Each of the two panels of a drone's V-tail needs an outer face that carries about 230 Pa of air load into the structure and stays smooth in sun and frost, which makes 300 faces a year. Measured from the leading edge, the panel has a constant, symmetrical section of 143 mm chord and 13 mm thickness, an 8 mm spar 29 mm back and a control surface hinged 97 mm back; the end fittings stand 255 mm apart and reach inside the skin by 7 mm at the root and 20 mm at the top. The spar is a carbon tube bonded into both fittings, and two 3 mm plywood webs run between the faces, their front sides 33 and 90.5 mm back; the face is bonded to fittings and webs. The opposite face meets it on the chord plane at the leading edge, where a bonded strip backs both.

The face is a shallow, even curve, which lifts straight out of an open mould. I use glass-fibre epoxy, laid up 0.8 mm thick in a polished hollow mould, cured at 60 °C and painted on the outside. At 230 Pa the skin needs little strength, and spar, strip and webs support it from inside, so for the air load alone more thickness would only add weight at the tail.

Heat decides the material. The curve would also suit vacuum forming in ASA, but that grows by about 0.095 mm per metre and kelvin, so 30 K of sun would lengthen the face by 0.7 mm, or 0.29%, while the carbon spar holds the end fittings where they are. Between the webs, 54.5 mm apart, a 0.8 mm skin buckles at about 3.6 x (0.8 / 54.5)² = 0.08%, which ASA reaches after 8 K. Glass-fibre epoxy grows by about 0.015 mm per metre and kelvin, or 0.045% in 30 K, so the face stays smooth; frost only draws it taut. The outer layers of cloth lie at 45 degrees to the span, as cloth laid only along and across it would buckle sooner.

The price is weight: a face has 35 g, where ASA would have 21 g. I ask the designer of the opposite faces for the same laminate, as in ASA they would buckle just the same. The tail's four faces then weigh about 55 g more than in ASA, which the aircraft's balance must allow for.

I split the section on its chord plane. As it is symmetrical and doesn't taper, the same moulding fits either side of the aircraft, and one tool can also make the opposite faces. A mould 1.1 m long gives four faces at a time, so all 600 a year take 150 lay-ups.

The rear edge is cut 94 mm behind the leading edge, which leaves 3 mm to the hinge line for the control surface's nose to turn. The length is 254.8 mm, so the skin drops between the end fittings with about 0.1 mm at each end. All trims are flat cuts, but the ends cross the curve and have only that 0.1 mm to spare, so the face is cut on a nest of its own shape, against fences, with a diamond blade and the dust drawn off.

The model, in build123d:

```python
"""Tail skin. x points forward, with the leading edge at x = -677; y runs along the span from one end fitting, and z outward from the chord plane."""

from functools import cache
from build123d import *

CUT, COMMON = Mode.SUBTRACT, Mode.INTERSECT
TAIL_WALL = 0.8  # glass-fibre epoxy: ASA would buckle in the sun
RIM, SKIRT = 0.09, 4  # half the glue line between two shells; how far a loft runs past its parting
CHORD = [0, 0.008, 0.03, 0.07, 0.13, 0.21, 0.31, 0.43, 0.56, 0.69, 0.81, 0.92, 1]
TAIL_FOIL = [0, 0.2, 0.39, 0.59, 0.78, 0.93, 1, 0.95, 0.78, 0.56, 0.345, 0.145, 0]
EDGE = 0.8  # half the trailing edge's thickness
TAIL_LE = -677
TAIL_TE = -820
TAIL_HALF = 6.3
TAIL_ROOT = 35
TAIL_TOP = 290
TAIL_HINGE_X = -774
COVE = 3


def block(x0, x1, y0, y1, z0, z1, mode=Mode.ADD):
    """A box between two corners."""
    add(Solid.make_box(abs(x1 - x0), abs(y1 - y0), abs(z1 - z0), Plane((min(x0, x1), min(y0, y1), min(z0, z1)))), mode=mode)


def inset(grid, wall):
    """Sections (x, y, height) moved in by a wall's thickness, each within its own plane."""
    grid = [[Vector(p) for p in row] for row in grid]
    across = Vector(1, 0, 0) if abs(grid[0][0].X - grid[0][-1].X) < 1e-6 else Vector(0, 1, 0)
    rows = []
    for i, row in enumerate(grid):
        before, after = grid[max(i - 1, 0)], grid[min(i + 1, len(grid) - 1)]
        normals = [(row[min(j + 1, len(row) - 1)] - row[max(j - 1, 0)]).cross(after[j] - before[j]).normalized() for j in range(len(row))]
        inward = -1 if normals[len(row) // 2].Z > 0 else 1
        flat = [n - across * n.dot(across) for n in normals]
        rows.append([p + n * (inward * wall / n.dot(n)) for p, n in zip(row, flat)])
    return rows


def curve(points):
    return Edge.make_spline([Vector(p) for p in points], parameters=list(range(len(points))))


def half_body(grid, wall, side, level):
    """The solid under a grid of sections, above (side 1) or below (-1) the parting at z = level."""
    wires = []
    for row in inset(grid, wall):
        points = [Vector(p.X, p.Y, level + side * p.Z) for p in row]
        feet = [Vector(p.X, p.Y, level - side * (SKIRT + wall)) for p in (points[-1], points[0])]
        wires.append(Wire([curve(points), *Wire.make_polygon([points[-1], *feet, points[0]], close=False).edges()]))
    return Solid.make_loft(wires)


def foil(y, front, rear, height, shares):
    return [(front + (rear - front) * c, y, height * s + EDGE * c) for c, s in zip(CHORD, shares)]


@cache
def tail_loft(wall=0):
    return half_body([foil(y, TAIL_LE, TAIL_TE, TAIL_HALF, TAIL_FOIL) for y in (-10 - wall, TAIL_TOP - TAIL_ROOT + 10 + wall)], wall, 1, 0)


with BuildPart() as skin:
    add(tail_loft())
    block(TAIL_HINGE_X + COVE, TAIL_LE + 5, RIM, TAIL_TOP - TAIL_ROOT - RIM, RIM, 20, COMMON)
    add(tail_loft(TAIL_WALL), mode=CUT)

result = skin.part
```
